A small downward-looking radar hangs on a flat plate under a drone's landing-gear crossbar. A pair of these pieces holds the plate to the bar.

Seen along the bar, from its axis:
- Bar: aluminium tube, 20 mm outside, 1.5 mm wall, not to be drilled.
- Plate: its upper face 17 mm below the axis; M3 screws from below at 17 mm to either side, reaching 5 mm into this piece.
- Carried mass, radar and plate: about 0.14 kg, centred less than 30 mm below the axis, shared by two pieces.
- The radar must not turn on the bar in a 3 g landing, yet its angle must be adjustable with a hex key.
- Mud, spray and rinsing.
- 6,000 a year.

The bar may not be drilled and the angle must be adjustable, so this is a split clamp closed by one M3 screw. A 3 g jolt sideways turns the radar with at most 0.12 N m, or 0.06 N m for each clamp. At a 10 mm radius that is 6 N of friction, far below what an M3 screw provides.

The profile is the same all through, so it is milled from 8 mm 6061 plate in one setting, with the cross holes drilled after. The bore is 20.05 mm, and a 2 mm slit opens it at the top. The jaws are 4 mm thick beside the bar. The pinch screw sits 18 mm above the axis, with a clear hole in one jaw and a thread in the other.

The foot is 44 mm wide, to take the plate's screws outside the bar, and is tapped 6.5 mm deep. The clamp is tumbled and anodised.

The model, in CadQuery:

```python
"""Bar clamp. Pinches the crossbar, which runs along z; its foot is toward -y."""

import cadquery as cq

PITCH = {3: 0.5, 4: 0.7, 5: 0.8, 6: 1, 8: 1.25}  # ISO metric coarse threads
CLEAR = {3: 3.4, 4: 4.5, 5: 5.5, 6: 6.6}


def paired(half):
    """Points on the +x side, and then their mirror images in the order that closes an outline."""
    return [*half, *((-p[0], *p[1:]) for p in reversed(half))]


BAR_D = 20
CLAMP_T = 8
CLAMP_FOOT = -17
CLAMP_SCREW_Y = 17
CLAMP_PINCH = 18


def tapped(body, d, points, depth):
    """A blind thread, drilled three pitches deeper."""
    foot = cq.Workplane("XZ", origin=(0, CLAMP_FOOT, 0)).pushPoints(points)
    thread = foot.circle(d / 2).extrude(-depth)
    drill = foot.circle((d - PITCH[d]) / 2).extrude(-(depth + 3 * PITCH[d]))
    return body.cut(thread).cut(drill)


# Corners (x, y, radius)
corners = paired([(22, CLAMP_FOOT, 0), (22, -5, 2), (14, -5, 3.2), (14, 10, 7), (7, 13, 3.2), (7, 23, 2)])

clamp = cq.Workplane("XY").polyline([c[:2] for c in corners]).close().extrude(CLAMP_T / 2, both=True)
for x, y, radius in corners:
    if radius:
        clamp = clamp.edges(cq.selectors.NearestToPointSelector((x, y, 0))).fillet(radius)

# Bar bore and the slot above it
clamp = clamp.cut(cq.Workplane("XY").circle((BAR_D + 0.05) / 2).extrude(CLAMP_T, both=True))
clamp = clamp.cut(cq.Workplane("XY").center(0, 15).rect(2, 30).extrude(CLAMP_T, both=True))

# Pinch screw: clearance on the +x side, thread on the -x side
pinch = cq.Workplane("YZ", origin=(0, CLAMP_PINCH, 0))
clamp = clamp.cut(pinch.circle(CLEAR[3] / 2).extrude(8))
clamp = clamp.cut(pinch.circle(3 / 2).extrude(-8))

# Foot screws
clamp = tapped(clamp, 3, [(-CLAMP_SCREW_Y, 0), (CLAMP_SCREW_Y, 0)], 6.5)

result = clamp
```
